- Job: body of a robot arm's elbow joint. It holds gear, motor and electronics, and joins them to the upper arm.
- Datum: output face z = 0, joint axis along z; the upper arm leaves along +x at z = 61.
- Gear, from z = 0: flange 115 × 9 mm, seated at z = 19; body 90 mm to z = 46.5; twelve M4 × 16 screws on a 102 mm circle.
- Stator: 85 mm, core from z = 54 to 68, windings 5.5 mm longer at each end; its leads and the upper arm's cable go toward the cap.
- Bearing plate: 111.9 mm, 6 mm thick, front at z = 79; three M3 × 12 screws on a 104 mm circle at 80°, 180° and 280°.
- Cap: 120 mm across, plugs a 113 mm bore; seam at z = 119 on the axis, rising 12° toward +x.
- Upper arm: 104.9 mm spigot from x = 73.5 to its stop at 84.5, with twelve radial M4 threads at x = 77.9 and a 4 mm pin on the cap side that stands out 4 mm.
- Rubber band: 118 mm across, from x = 72 to 87; it grips the 114 mm neck and covers the screws and the pin's slot.
- Forearm: turns at the output face. It reaches in to z = 4.5, at most 114 mm across, and its glide ring, 120 mm across, runs on the face.
- Load: 217 N m peak, 355 N m in an emergency stop.
- Indoors, splashed. 600 a year.

The shape is a tee with bores from three sides. At 600 a year I sand-cast it in A356 and machine the seats, faces and holes. One sand core forms the barrel's hollow and one the branch's. Both are shaken out in pieces, since the relief and the pocket are wider than the bores in front of them. The casting is heat treated to T6 first, because twelve M4 threads in it hold the gear.

The barrel is 120 mm across, to match the cap. That leaves 2.3 mm round the gear's flange and 3.5 mm round the cap's bore. Gear pilot, stator seat and plate seat lie on one axis. Between the gear's pilot and the stator a cored relief takes out metal behind a 4 mm skin, and starts at z = 32, beyond the ends of the gear's tapped holes. A 4 mm web is left as the stator's shoulder.

The branch is 118 mm across and runs into the barrel with a 10 mm blend. Its pocket opens past the stator into the rear chamber, which gives the wires their way. The neck is 4.5 mm thick, countersunk for the twelve screws and slotted for the pin.

The model, in CadQuery:

```python
"""Elbow housing."""

import math
import cadquery as cq

LEAD = 0.5  # lead-in chamfer
EDGE = 0.3  # lead-in on thin walls
SLIP = 0.02  # off a pilot's radius
BOND = 0.03  # glue line
PITCH = {2: 0.4, 2.5: 0.45, 3: 0.5, 4: 0.7, 5: 0.8, 6: 1}
CLEAR = {2.5: 2.9, 3: 3.4, 4: 4.5, 5: 5.5, 8: 9}
SUNK_HEAD = {3: (6.72, 2), 4: (8.96, 2.5)}  # ISO 10642: head, key
SUNK = 0.2  # a countersunk head lies this far under the surface
NOSE = 2  # the neck runs on past its groove
BORE_RUN_OUT = 5  # the neck's bore runs on past the groove
PIN_D, PIN_PROUD = 4, 4  # ISO 2338 m6, pressed into a reamed hole

# coupling
R, NECK, SPIGOT, GROOVE = 60, 57, 52.5, 10.5
COUPLING_M, SCREW_Z, COUPLING_SCREWS = 4, -4.6, 12

# gear unit
GEAR_FLANGE, GEAR_THICK, GEAR_CIRCLE = 115, 9, 102
GEAR_M, GEAR_SCREW = 4, 16
GEAR_BODY, GEAR_DEPTH, GEAR_OUT = 90, 27.5, 21
GEAR_SCREWS = 12

# motor
MOTOR_D, MOTOR_STACK, MOTOR_OVERHANG, MOTOR_RIM = 85, 14, 5.5, 2.2

OUTPUT_FACE = -2
DISC_THICK = 1.5
PLATE_THICK = 6
PLATE_STEP, PLATE_SEAT = 0.5, 4  # its seat is narrower than the chamber, and so deep
PLATE_SCREW = 12
PLATE_SCREW_ANGLES = (80, 180, 280)
CAP_SLANT = 12

# elbow
tee, end, branch, shoulder, blend = 61, 58, 59, 72, 10
chamber, plate_m, plate_circle, pocket_from = 56.5, 3, 52, 18
CAST_WALL = 4.5
RELIEF_WALL = 4

# heights of the stack
seam = tee + end
seat = OUTPUT_FACE + GEAR_OUT
gear_end = seat + GEAR_DEPTH
stack = gear_end + 2 + MOTOR_OVERHANG
stack_end = stack + MOTOR_STACK
disc = stack_end + MOTOR_OVERHANG + 2
plate = disc + DISC_THICK + 2
plate_r = chamber - PLATE_STEP
mouth = shoulder + GROOVE  # where the next housing's face stands, along the branch

# from behind the gear's screws to the web of the stator's shoulder
relief_low, relief_high = seat + GEAR_SCREW - GEAR_THICK + 6, stack - RELIEF_WALL


def polar(r, angle):
    return r * math.cos(math.radians(angle)), r * math.sin(math.radians(angle))


def turned(corners):
    """A piece turned about Z from corners (r, z), with its seam away from the branch."""
    return (
        cq.Workplane("XZ")
        .polyline([(-r, z) for r, z in corners])
        .close()
        .revolve(360, (0, 0, 0), (0, 1, 0))
    )


def tap_depths(m, reach):
    """Depth of the thread and of its drilled hole, for a screw that goes in by reach."""
    return round(reach + 1.5 * PITCH[m] + 0.05, 1), round(reach + 3.2 * PITCH[m] + 0.1, 1)


def drill_point(d):
    return d / 2 / math.tan(math.radians(59))


def tapped(m, reach):
    """The room of a blind tapped hole under z = 0."""
    (thread, drilled), core = tap_depths(m, reach), (m - PITCH[m]) / 2
    return turned([(0, 0.2), (m / 2, 0.2), (m / 2, -thread), (core, -thread), (core, -drilled), (0, -drilled - drill_point(2 * core))])


def countersink(m):
    return round(SUNK_HEAD[m][0] + 2 * SUNK, 2)


def neck_hole():
    """The room of a countersunk hole through a neck."""
    sink, bore = countersink(COUPLING_M) / 2, CLEAR[COUPLING_M] / 2
    return turned([(0, 0.1), (sink + 0.1, 0.1), (bore, bore - sink), (bore, SPIGOT - NECK - 1), (0, SPIGOT - NECK - 1)])


def across_branch(x):
    """A workplane across the branch, facing outward."""
    return cq.Workplane(cq.Plane(origin=(x, 0, tee), xDir=(0, 0, 1), normal=(1, 0, 0)))


def tee_body():
    """Barrel and branch with the blend between them, longer than the housing at both ends of the barrel."""
    barrel = (
        cq.Workplane(cq.Plane(origin=(0, 0, -30), xDir=(-1, 0, 0), normal=(0, 0, 1)))
        .circle(R)
        .extrude(2 * tee + 70)
    )
    return (
        barrel.union(across_branch(0).circle(branch).extrude(shoulder))
        .edges("not (%CIRCLE or %LINE)")
        .fillet(blend)
    )


def front_bore():
    """Skirt, seat and pilot of the gear unit, and the land behind it."""
    skirt, land = GEAR_FLANGE / 2 + 0.2, MOTOR_D / 2 - MOTOR_RIM + 1
    pilot = GEAR_BODY / 2 + SLIP
    return [(skirt, 0), (skirt, seat), (pilot + LEAD, seat), (pilot, seat + LEAD), (pilot, gear_end + 0.5), (land, gear_end + 0.5)]


def rear_bore():
    """Seats of the stator and of the bearing plate, and the chamber for the board."""
    stator = MOTOR_D / 2 + BOND
    return [(front_bore()[-1][0], stack), (stator, stack), (stator, plate - LEAD), (stator + LEAD, plate),
            (plate_r, plate), (plate_r, plate + PLATE_SEAT),
            (chamber, plate + PLATE_SEAT + PLATE_STEP), (chamber, seam + R / 3)]


def barrel_relief():
    """The cored room between the gear's pilot and the stator's seat."""
    skin = R - RELIEF_WALL
    return (
        turned([(0, relief_low), (skin, relief_low), (skin, relief_high), (0, relief_high)])
        .edges("%CIRCLE")
        .fillet(3)
    )


def branch_pocket():
    """The cored room in the branch, a little wider than the neck's bore. It passes the stator's seat and opens into the chamber behind it."""
    wall = max(GEAR_BODY, MOTOR_D) / 2 + CAST_WALL
    core = turned([(0, 0), (R + 2, 0), (R + 2, seat + 4), (GEAR_CIRCLE / 2 + CAST_WALL, relief_low), (pocket_from / 2, relief_low),
                   (pocket_from / 2, relief_high), (wall, relief_high), (wall, plate - 1), (0, plate - 1)])
    leads = (  # way for the motor's leads
        cq.Workplane("XY", origin=(pocket_from, 0, stack_end + 0.5))
        .box(wall + 1 - pocket_from, R, plate - stack_end, centered=(False, True, False))
    )
    return (
        across_branch(pocket_from)
        .circle(SPIGOT + 1)
        .extrude(shoulder - 3 - pocket_from)
        .cut(core)
        .union(leads)
    )


# barrel and branch, between the flat front and the cap's slanted seam
reach = 100
rise = reach * math.tan(math.radians(CAP_SLANT))
span = (
    cq.Workplane("XZ")
    .polyline([(-reach, 0), (reach, 0), (reach, seam + rise), (-reach, seam - rise)])
    .close()
    .extrude(reach, both=True)
)
body = tee_body().intersect(span)

# neck, from the groove's root over the nose into the bore
neck_bore = across_branch(shoulder - BORE_RUN_OUT).circle(SPIGOT).extrude(GROOVE + BORE_RUN_OUT)
neck = (
    across_branch(shoulder)
    .circle(NECK)
    .circle(SPIGOT)
    .extrude(GROOVE + NOSE)
    .faces(">X")
    .edges()
    .chamfer(LEAD)
)
body = body.cut(neck_bore).union(neck)

# cored rooms and the bore
body = body.cut(branch_pocket()).cut(barrel_relief())
bore = [*front_bore(), *rear_bore()]
body = body.cut(turned([(0, 0), *bore, (0, bore[-1][1])]))

# countersunk holes in the neck
sunk_hole = neck_hole().rotate((0, 0, 0), (0, 1, 0), 90).val()
body = body.cut(
    across_branch(mouth + SCREW_Z)
    .polarArray(NECK, 180 / COUPLING_SCREWS, 360, COUPLING_SCREWS)
    .eachpoint(lambda loc: sunk_hole.moved(loc), True)
)

# the neck's slot for the pin: its width, its floor, and the radii of the middles of its round ends
wide, floor = PIN_D + 2 * SLIP, SCREW_Z - PIN_D / 2 - EDGE
inner, outer = SPIGOT - PIN_D, SPIGOT + PIN_PROUD + LEAD
body = body.cut(
    across_branch(mouth + floor)
    .center((inner + outer) / 2, 0)
    .slot2D(outer - inner + wide, wide)
    .extrude(10)
)

# tapped holes for the gear unit and the bearing plate
gear_hole = tapped(GEAR_M, GEAR_SCREW - GEAR_THICK).rotate((0, 0, 0), (1, 0, 0), 180).val()
body = body.cut(
    cq.Workplane("XY", origin=(0, 0, seat))
    .polarArray(GEAR_CIRCLE / 2, 0, 360, GEAR_SCREWS)
    .eachpoint(lambda loc: gear_hole.moved(loc), True)
)
plate_hole = tapped(plate_m, PLATE_SCREW - PLATE_THICK).val()
body = body.cut(
    cq.Workplane("XY", origin=(0, 0, plate))
    .pushPoints([polar(plate_circle, a) for a in PLATE_SCREW_ANGLES])
    .eachpoint(lambda loc: plate_hole.moved(loc), True)
)

result = body
```
